A drone's motor sits on a carrier that cradles the underside of a 25 mm arm tube; this part closes the clamp from above and must also stop the motor from tilting round the tube. Distances run inboard from the motor's axis. The carrier's cradle spans 38 to 82 mm, and the tube ends at 46 mm. M3 screws pass at 44 and 76 mm, 17.5 mm either side of the tube, into a cradle whose face lies 0.3 mm below the tube's mid-plane. The tube's wall is 1 mm thick and has a 4.4 mm hole on top at 66 mm. Three 3 mm wires leave its open end, rising to a plate whose top is 9 mm above the tube's axis. The inner screws see 45 N together at full thrust. Outdoor use; 120 a year.

Friction alone might let the tube creep round, so the cap carries its own key: a 4 mm peg in the bore that drops into the tube's 4.4 mm hole. It ends only 0.5 mm inside the tube's wall, out of the wires' way. Printing in nylon powder makes peg and cap one piece.

The body is half of a faceted sleeve, 32 mm wide, with 3 mm of wall over the tube and 3.5 mm beside it. Its face also stands 0.3 mm back from the mid-plane. The halves therefore stay 0.6 mm apart, and the screws squeeze the tube.

Four ears, 10 mm across and 6.7 mm high, take the screws, with 7.4 mm recesses cut beside the body for their heads. At the motor's end a shoulder stands 0.5 mm clear of the tube, which the peg holds endwise to 0.2 mm either way. There a 13 mm way, open up to 9 mm above the axis, lets the wires rise. Both ends taper.

The part in CadQuery (millimetres):

```python
"""Mount cap."""

import cadquery as cq


def four(x, y, centre=(0, 0)):
    return [(centre[0] + i * x, centre[1] + j * y) for i in SIDES for j in SIDES]


SIDES = (1, -1)
M3_CLEAR = 3.4
CLAMP_GAP = 0.6
PLATE_T = 2
BLOCK_T = 10
TUBE_D = 25
ARM_TUBE_L = 280
ARM_L = 336
KEY_HOLE_AT = 20
PEG_D = 4
TUBE_END = BLOCK_T + ARM_TUBE_L - ARM_L
CLAMP_IN, CLAMP_OUT, CLAMP_W, CLAMP_H, CLAMP_CHAMFER, EAR_D, EAR_H = -82, -38, 32, 31, 7, 10, 7
CLAMP_SCREWS = four(16, 17.5, (-60, 0))
TRAY_TOP = 7
WIRE_WAY_W = 13


def octagon(x, width, height, corner):
    w, h = width / 2, height / 2
    points = [
        (w, h - corner), (w - corner, h), (corner - w, h), (-w, h - corner),
        (-w, corner - h), (corner - w, -h), (w - corner, -h), (w, corner - h),
    ]
    return cq.Workplane("YZ", origin=(x, 0, 0)).polyline(points).close().val()


def screws(z, d, length):
    return cq.Workplane("XY", origin=(0, 0, z)).pushPoints(CLAMP_SCREWS).circle(d / 2).extrude(length)


def bore(x, d, length):
    return cq.Workplane("YZ", origin=(x, 0, 0)).circle(d / 2).extrude(length)


def clamp_half(nose):
    """The upper half of the faceted tube clamp; nose: its last sections (x, width, height, corner)."""
    full = (CLAMP_W, CLAMP_H, CLAMP_CHAMFER)
    sections = [octagon(*s) for s in [(CLAMP_IN, CLAMP_W - 3, CLAMP_H - 3, CLAMP_CHAMFER), (CLAMP_IN + 3, *full), *nose]]
    return (
        cq.Workplane(obj=cq.Solid.makeLoft(sections, True))
        .union(screws(0, EAR_D, EAR_H))
        .cut(screws(0, M3_CLEAR, EAR_H))
        .cut(screws(EAR_H, 7.4, CLAMP_H))
        .copyWorkplane(cq.Workplane("XY", origin=(0, 0, CLAMP_GAP / 2)))
        .split(keepTop=True)
        .cut(bore(CLAMP_IN, TUBE_D, TUBE_END - CLAMP_IN + 0.5))
        .cut(bore(TUBE_END, TUBE_D - 5, 4))
    )


wire_way = cq.Workplane("XY", origin=(CLAMP_OUT, 0, 0)).box(
    12, WIRE_WAY_W, TRAY_TOP + PLATE_T, centered=(True, True, False)
)
# peg that keeps the motor upright
peg = cq.Workplane("XY", origin=(TUBE_END - KEY_HOLE_AT, 0, TUBE_D / 2 - 1.5)).circle(PEG_D / 2).extrude(3)

result = (
    clamp_half([(CLAMP_OUT - 5, CLAMP_W, CLAMP_H, CLAMP_CHAMFER), (CLAMP_OUT, CLAMP_W - 6, CLAMP_H - 6, CLAMP_CHAMFER - 2)])
    .cut(wire_way)
    .union(peg)
)
```
